A small check valve in a steel lubricant block needs a part that holds its spring, limits its ball and lets the lubricant through. From a shoulder in the upright hole, the bore above is 4.3 mm across for 2.5 mm and then 4.5 mm, with a cross passage 2.8 mm up; below the shoulder it is 3.7 mm. The 3 mm ball rests with its centre 4.93 mm below the shoulder and may rise 1 mm; its spring, 3 mm outside and 2.5 mm inside, must bear level with the shoulder. Up to 350 cm³/min of oil or grease flows upwards, the part must stay in place when the port above is opened, and the yearly need is 32,000.

One headed brass piece does all three jobs. Its cup is 4.35 mm across and 2.5 mm high, so it grips the 4.3 mm bore by 0.05 mm and ends below the cross passage. A lead-in tapering to 4 mm starts it straight and rests on the shoulder, which fixes its height. Brass gives a little as it is pressed in.

A 2.3 mm pin below the cup guides the spring from inside. It is 2.5 mm long. A 1 mm slit runs up through it, and the ball meets the slit's edges after rising 1 mm.

The slit continues through the 0.7 mm floor into the cup's 2 mm bore. This opens about 1.9 mm², so the full flow passes at 3 m/s, and the ball cannot close the way because the slit is open at the sides. Heading makes pin and cup at this volume; only the slit is cut.

CAD program (CadQuery, mm):

```python
"""Check retainer. A cup on a pin; the slit through the pin opens the cup's floor."""

from math import radians, sqrt, tan
import cadquery as cq

HEIGHT = 40
PASSAGE_D = 2
DRILL_POINT = 118
CHECK_D, RISER_D, CHECK_BORE, CHECK_DEPTH, CHECK_LIFT = 3, 2.2, 3.7, 22.5, 1
RETAINER_D, RETAINER_L, RETAINER_TIP, RETAINER_LEAD = 4.35, 2.5, 4, 0.6
RETAINER_DEPTH = 17
STOP_D, STOP_SLOT, STOP_SLOT_Z, RETAINER_FLOOR = 2.3, 1, 1.2, 0.7  # a slit pin guides the spring and stops the ball
SEAT_H = (CHECK_BORE - RISER_D) / 2 / tan(radians(DRILL_POINT / 2))
CHECK_Z = HEIGHT - CHECK_DEPTH - SEAT_H + sqrt(CHECK_D**2 - RISER_D**2) / 2
RETAINER_Z = HEIGHT - RETAINER_DEPTH
STOP_L = RETAINER_Z - CHECK_Z - CHECK_LIFT - sqrt(CHECK_D**2 - STOP_SLOT**2) / 2

body = (
    cq.Workplane("XZ")
    .polyline([
        (0, -STOP_L), (STOP_D / 2, -STOP_L), (STOP_D / 2, 0), (RETAINER_TIP / 2, 0), (RETAINER_D / 2, RETAINER_LEAD), (RETAINER_D / 2, RETAINER_L),
        (PASSAGE_D / 2, RETAINER_L), (PASSAGE_D / 2, RETAINER_FLOOR), (0, RETAINER_FLOOR),
    ])
    .close()
    .revolve(360, (0, 0, 0), (0, 1, 0))
)
slot = (
    cq.Workplane("XY", origin=(0, 0, STOP_SLOT_Z))
    .rect(2 * RETAINER_D, STOP_SLOT)
    .extrude(-(STOP_SLOT_Z + STOP_L))
)

result = body.cut(slot)
```
